Level tail surface of a hand-thrown flapping bird of about 14 g; it steadies the bird in pitch. Datum: its root at the body's end; s runs aft along the surface.

- At least 55 cm² of surface, no wider than 130 mm.
- Crosses an upright fin 1.2 mm thick, which runs aft to s 84.5. The fin is slotted from its front to s 40 to receive this part.
- A mount's foot, 4.8 mm wide, sits on top from s 3 to 28.
- A rudder actuator, 8.6 mm across at most, fills the middle from s 75 to 87.
- The rudder hinges at s 85, is 1.2 mm thick and swings 25 degrees each way through this surface.
- The flier must be able to trim the climb by hand, up or down, and the setting must stay.
- 100,000 a year, outdoors.

A large surface far behind the balance point has to weigh almost nothing, so it is 1 mm polystyrene foam sheet, die-cut. This foam also keeps a crease, which gives the trim without a hinge.

The outline widens from 9 mm at the root to about 114 mm near the trailing edge, with 12 mm corner radii. That gives about 65 cm².

A 1.3 mm slot takes the fin from s 40 aft, while the fin's own slot takes the front 40 mm. The two lock crosswise and square each other for gluing. From s 75 the slot opens into a notch, 11 mm wide there and 26 mm at the rear, which clears the actuator and the swinging rudder.

Two tabs, 25.5 mm wide, start at s 86 and are creased up by 10 degrees. Slits of 0.5 mm free their sides, and the crease has a 3 mm inner radius.

The part in OpenSCAD (millimetres):

```openscad
// Tailplane. With both elevators creased up.

$fn = 96;
eps = 0.01;

GLUE = 0.1;  // play of glued seats
SHEET = 1.2;  // fin and rudder
PLANE_SHEET = 1;  // tailplane
TAIL_CHORD = 104;
TAIL_LAP = 40;
TAILPLANE = [[4.5, 0.3, 0], [66, TAIL_CHORD, 12], [13, TAIL_CHORD, 2], [5.5, 75, 2]];  // x, along, radius
ELEVATOR_X = [16.5, 42.5];
ELEVATOR_HINGE = 86;
ELEVATOR_ANGLE = 10;
CREASE_R = 3;
SLIT = 0.5;
GRIP = SHEET + GLUE;

width = ELEVATOR_X[1] - ELEVATOR_X[0];
middle = (ELEVATOR_X[0] + ELEVATOR_X[1]) / 2;
straight = TAIL_CHORD - ELEVATOR_HINGE - ELEVATOR_ANGLE * PI / 180 * (CREASE_R + PLANE_SHEET / 2);

function arc(centre, r, start, sweep) =
    let (steps = ceil(abs(sweep) / 360 * $fn))
    [for (i = [0:steps]) centre + r * [cos(start + sweep * i / steps), sin(start + sweep * i / steps)]];

// The arc that rounds corner b between its neighbours a and c.
function fillet(a, b, c, r) =
    let (
        u = (a - b) / norm(a - b),
        v = (c - b) / norm(c - b),
        half = acos(u * v) / 2,
        centre = b + (u + v) / norm(u + v) * r / sin(half),
        from = b + u * r / tan(half) - centre,
        turn = cross(-u, v) > 0 ? 1 : -1
    )
    arc(centre, r, atan2(from.y, from.x), turn * (180 - 2 * half));

function xy(c) = [c.x, c.y];

// An outline from corners [x, y, radius].
module rounded(corners) {
    n = len(corners);
    polygon([
        for (i = [0:n - 1])
            let (c = corners[i])
            each c[2] > 0
                ? fillet(xy(corners[(i + n - 1) % n]), xy(c), xy(corners[(i + 1) % n]), c[2])
                : [xy(c)]
    ]);
}

// With the slot for the fin, and a slit on each side of each elevator.
function tailplane_corners() =
    let (
        slits = [
            for (x = [ELEVATOR_X[1], ELEVATOR_X[0]],
                 p = [[1, TAIL_CHORD], [1, ELEVATOR_HINGE - 1], [-1, ELEVATOR_HINGE - 1], [-1, TAIL_CHORD]])
                [x + p[0] * SLIT / 2, p[1], 0]
        ],
        left = concat(
            [TAILPLANE[0], TAILPLANE[1]],
            slits,
            [TAILPLANE[2], TAILPLANE[3], [GRIP / 2, TAILPLANE[3].y, 0], [GRIP / 2, TAIL_LAP, 0]]
        )
    )
    concat(left, [for (i = [len(left) - 1:-1:0]) [-left[i].x, left[i].y, left[i][2]]]);

// Side view of an elevator: the crease, then the straight flap.
module elevator_profile() {
    centre = [ELEVATOR_HINGE, PLANE_SHEET / 2 + CREASE_R];
    along = straight * [cos(ELEVATOR_ANGLE), sin(ELEVATOR_ANGLE)];
    top = arc(centre, CREASE_R, -90, ELEVATOR_ANGLE);
    bottom = arc(centre, CREASE_R + PLANE_SHEET, -90, ELEVATOR_ANGLE);
    last = len(top) - 1;
    polygon(concat(
        [[ELEVATOR_HINGE - eps, -PLANE_SHEET / 2]],
        bottom,
        [bottom[last] + along, top[last] + along],
        [for (i = [last:-1:0]) top[i]],
        [[ELEVATOR_HINGE - eps, PLANE_SHEET / 2]]
    ));
}

difference() {
    linear_extrude(PLANE_SHEET, center = true)
        rounded(tailplane_corners());
    for (x = [middle, -middle])
        translate([x - width / 2, ELEVATOR_HINGE, -PLANE_SHEET])
            cube([width, TAIL_CHORD, 2 * PLANE_SHEET]);
}
for (x = [middle, -middle])
    translate([x, 0, 0])
        rotate([90, 0, 90])
            linear_extrude(width - SLIT, center = true)
                elevator_profile();
```
